Cable bundles cross the open middle of a robot's chassis from one bulkhead to the other. They need something to be tied to on the way.

Datum: the centre of the 32 mm cable hole in each bulkhead; heights are measured up from it.

- The bulkheads' facing sides are 492 mm apart.
- Each has one M4 thread, 33 mm above the hole's centre and in line with it.
- The hole's rubber grommet has a lip that reaches 17 mm up. Keep above it.
- A battery tray's underside hangs 40 mm up over part of the span, from 60 to 232 mm off one bulkhead.
- Bundles up to 10 mm thick are tied on at any point, above and below.
- The cables weigh 10 N in all, and nothing else loads it.
- Dry indoor air. We need 200 a year.

Ties should go anywhere along the span, so a plain narrow strap suits better than a plate with slots. It is 16 mm wide, cut from 2.5 mm S235, with both ends folded up and the whole zinc-plated.

The height is tight. The strap's underside lies 18 mm above the hole's centre, just over the grommet's lip. Its top is then 19.5 mm below the battery tray, which leaves room for a 10 mm bundle and its tie.

The ends turn up because the threads lie above the strap. Each end is 24 mm high, with a 4.5 mm hole 15 mm above the underside. The screws go in from the middle of the chassis.

The strap is 490 mm long over its ends, 2 mm less than the gap between the bulkheads. The full 492 mm would leave nothing for the tolerance of frame and folds: where the gap comes out short, the strap jams or bows. The gap of about 1 mm at each end is packed with a plain M4 washer on the screw, between strap and bulkhead. It is 0.8 mm thick, so it still slips in. Where the bulkheads stand closer, one washer is left out, and where they stand wider, one is added.

Taken as simply supported, 10 N spread over 490 mm gives 0.61 N m. The section's 16 x 2.5²/6 = 16.7 mm³ then sees 37 MPa. The strap is meant for cables, not as a handhold.

The model, in CadQuery:

```python
"""Cable rail.

The origin is the middle of the strap's underside, 18 above the centres of the cable holes. x runs from bulkhead to
bulkhead, and z is up. CABLE_RAIL_Z and CABLE_RAIL_SCREW_Z are heights of underside and screws above the floor.
"""

import cadquery as cq

CLEAR = {3: 3.4, 4: 4.5, 5: 5.5, 6: 6.6, 8: 9}
FRAME_T = 4
BULKHEAD_X = 250
CABLE_RAIL_Z, CABLE_RAIL_SCREW_Z = 176, 191
PANEL_T = 2.5
END_GAP = 1  # room at each end for the tolerance of frame and folds, packed with a washer on the screw


x = BULKHEAD_X - FRAME_T - END_GAP

inside = (
    cq.Workplane("XY", origin=(0, 0, PANEL_T))
    .box(2 * (x - PANEL_T), 20, 30, centered=(True, True, False))
    .edges("|Y and <Z")
    .fillet(PANEL_T)
)
screw_holes = (
    cq.Workplane("YZ", origin=(0, 0, CABLE_RAIL_SCREW_Z - CABLE_RAIL_Z))
    .circle(CLEAR[4] / 2)
    .extrude(x + 1, both=True)
)
rail = (
    cq.Workplane("XY")
    .box(2 * x, 16, 24, centered=(True, True, False))
    .edges("|Y and <Z")
    .fillet(2 * PANEL_T)
    .cut(inside)
    .cut(screw_holes)
)

result = rail
```
